Hold a standard servo upright on a robot's tail plate, so that its gear meshes with a camera's tilt gear above; 40 a year. The servo's case is 40.4 × 20 mm, its long side level and its middle 18.5 mm above the plate. Its ears have four M4 screw holes, 24.75 mm either side of the case's middle and 5 mm above and below it. Two M3 screws come up through the plate, 13.6 mm behind and 16.4 mm before that middle, and reach 7 mm beyond the plate's top. At stall the gears push with 213 N, fore or aft, 33.5 mm above the plate and 19.5 mm out from the face that the ears bear on; there they also press the servo down with 78 N. The place is wet.

The servo's ears bear on one flat face and the gears push parallel to it, so a single upright plate does the job without a bend. It is 6061-T6, 5 mm thick, laser-cut and anodised.

The outline is 58 × 28.5 mm, level with the servo's top. A 41 mm wide opening clears the case by 0.3 mm a side and is open upwards, so the bracket slips onto the servo from below. The two arms left beside it are 8.5 mm wide and have the four M4 threads, with just over 2 mm of metal either side.

Under the servo 8.2 mm of height remains. The foot's two M3 threads go right through it, which gives the screws their full 7 mm. At stall the gears try to tip the bracket with 213 N × 33.5 mm = 7.1 N m; over the 30 mm between the screws that is about 240 N. The 78 N tips it sideways too, over the foot's edge, which is only 2.5 mm from the screws' middle: 78 N × 19.5 mm / 2.5 mm = 608 N, or about 300 N a screw. The worst screw is thus pulled with about 540 N; one in A2-70 stainless steel yields at about 2200 N. The push also twists the bracket on the plate with 213 N × 22 mm = 4.7 N m, about 160 N sideways on each screw, which an M3 bears easily.

The model, in CadQuery:

```python
"""Servo bracket, drawn lying down in the robot's coordinates: x points forward and y up.

The tail plate's top is at y = 62, the middle of the servo's case at x = -216.4, y = 80.5, and the ears bear on the face at z = 5.
"""

import cadquery as cq

TAIL_Z = 62
SERVO_L = 40.4
SERVO_W = 20
SERVO_AXIS = 10.1
SERVO_MID = SERVO_AXIS - SERVO_L / 2
SERVO_HOLES = [(SERVO_MID + x, y) for x in (-24.75, 24.75) for y in (-5, 5)]
TILT = (-226.5, 110.5)
MODULE = 1
GEAR_TEETH = 30
TILT_SERVO_Z = TILT[1] - MODULE * GEAR_TEETH
BRACKET_T, BRACKET_SCREWS = 5, (-230, -200)

BRACKET_TAPS = [(x, 0) for x in BRACKET_SCREWS]
BRACKET_THREAD = TILT_SERVO_Z - SERVO_W / 2 - TAIL_Z
TILT_SERVO_SCREWS = [(TILT[0] - x, TILT_SERVO_Z + y) for x, y in SERVO_HOLES]

middle = TILT[0] - SERVO_MID
top = TILT_SERVO_Z + SERVO_W / 2

pocket = (
    cq.Workplane("XY", origin=(middle, TILT_SERVO_Z + 5, 0))
    .rect(SERVO_L + 0.6, SERVO_W + 10.6)
    .extrude(BRACKET_T)
    .edges("|Z")
    .fillet(0.5)
)

bracket = (
    cq.Workplane("XY", origin=(middle, (TAIL_Z + top) / 2, 0))
    .rect(2 * 29, top - TAIL_Z)
    .extrude(BRACKET_T)
    .edges("|Z")
    .fillet(1)
    .cut(pocket)
)

# servo screws, through the ears
bracket = (
    bracket.copyWorkplane(cq.Workplane("XY", origin=(0, 0, BRACKET_T)))
    .pushPoints(TILT_SERVO_SCREWS)
    .hole(4, BRACKET_T)
)

# M3 threads from the tail plate's side, open into the servo's pocket
result = (
    bracket.copyWorkplane(cq.Workplane("XZ", origin=(0, TAIL_Z, BRACKET_T / 2)))
    .pushPoints(BRACKET_TAPS)
    .hole(3, BRACKET_THREAD)
)
```
